- One of the posts that hold the white ABS cap on top of a lamp tower. No screw may show from outside.
- It stands on an aluminium plate 6.35 mm thick, 39 mm behind the tower's axis and 94 mm to one side. An M4 screw, 12 mm long, comes up through the plate.
- The cap's inside is 59.1 mm above the plate at the post's centre, and slopes down toward the front by 8°.
- The cap is taken off for every lamp change, so the thread must last.
- Someone may lift at the cap: allow 50 N of pull on each post.
- 600 a year.

With no screw allowed through the cap, the post has to be bonded to its inside and screwed from below. ABS rod bonds to an ABS cap with the same cement and grows with it, and at 600 a year sawing rod beats paying for a mould.

The top is sawn to the cap's 8°, so the whole face bonds. At 16 mm diameter that is about 200 mm², and 50 N puts only 0.25 MPa on it. The length is 59.1 mm at the centre.

A thread cut in ABS would wear out over repeated lamp changes. The foot therefore has a 5.6 mm hole, 12 mm deep, for a heat-set M4 insert 8 mm long, with 5.2 mm of plastic left round it. The screw reaches 5.6 mm past the plate and stays within the insert.

The hole is 5.6 mm because a common M4 heat-set insert wants that much. A 5 mm hole would be 0.6 mm too tight: the insert would start askew and push molten ABS out under the foot.

The model, in CadQuery:

```python
"""Rear cap boss. The origin is the centre of its foot, on the plate, not the tower's axis; x runs forward, z up."""

from math import cos, radians, sin, tan
import cadquery as cq

WALL = 3  # formed ABS
COLLAR_TOP = 628
CAP_LOW = 1624
CAP_HIGH = 69
CAP_SLOPE = 8
PLATE = 6.35
LAMPS = 8
LAMP_PLATE_TOP = COLLAR_TOP - WALL
COLUMN_LONG = 1005
TOP_PLATE_LOW = LAMP_PLATE_TOP + COLUMN_LONG
TOP_PLATE_TOP = TOP_PLATE_LOW + PLATE
BETWEEN = 180 / LAMPS
CAP_BOSS_R = 102
CAP_BOSS_D = 16
INSERT_D, INSERT_HOLE = 5.6, 12  # the hole that a common heat-set M4 insert wants


def polar(r, angle, centre=(0, 0)):
    return centre[0] + r * cos(radians(angle)), centre[1] + r * sin(radians(angle))


def cap_boss_long(x):
    """From the top plate up to the inside of the cap, x ahead of the tower's axis."""
    return CAP_LOW + CAP_HIGH - WALL / cos(radians(CAP_SLOPE)) - x * tan(radians(CAP_SLOPE)) - TOP_PLATE_TOP


CAP_BOSS_X = polar(CAP_BOSS_R, 3 * BETWEEN)[0]
x = -CAP_BOSS_X

cap_inside = cq.Plane(
    origin=(0, 0, cap_boss_long(x)),
    xDir=(cos(radians(CAP_SLOPE)), 0, -sin(radians(CAP_SLOPE))),
    normal=(sin(radians(CAP_SLOPE)), 0, cos(radians(CAP_SLOPE))),
)
above = cq.Workplane(cap_inside).rect(3 * CAP_BOSS_D, 3 * CAP_BOSS_D).extrude(40)

boss = (
    cq.Workplane("XY")
    .circle(CAP_BOSS_D / 2)
    .extrude(80)
    .cut(above)
    .cut(cq.Workplane("XY").circle(INSERT_D / 2).extrude(INSERT_HOLE))
)

result = boss
```
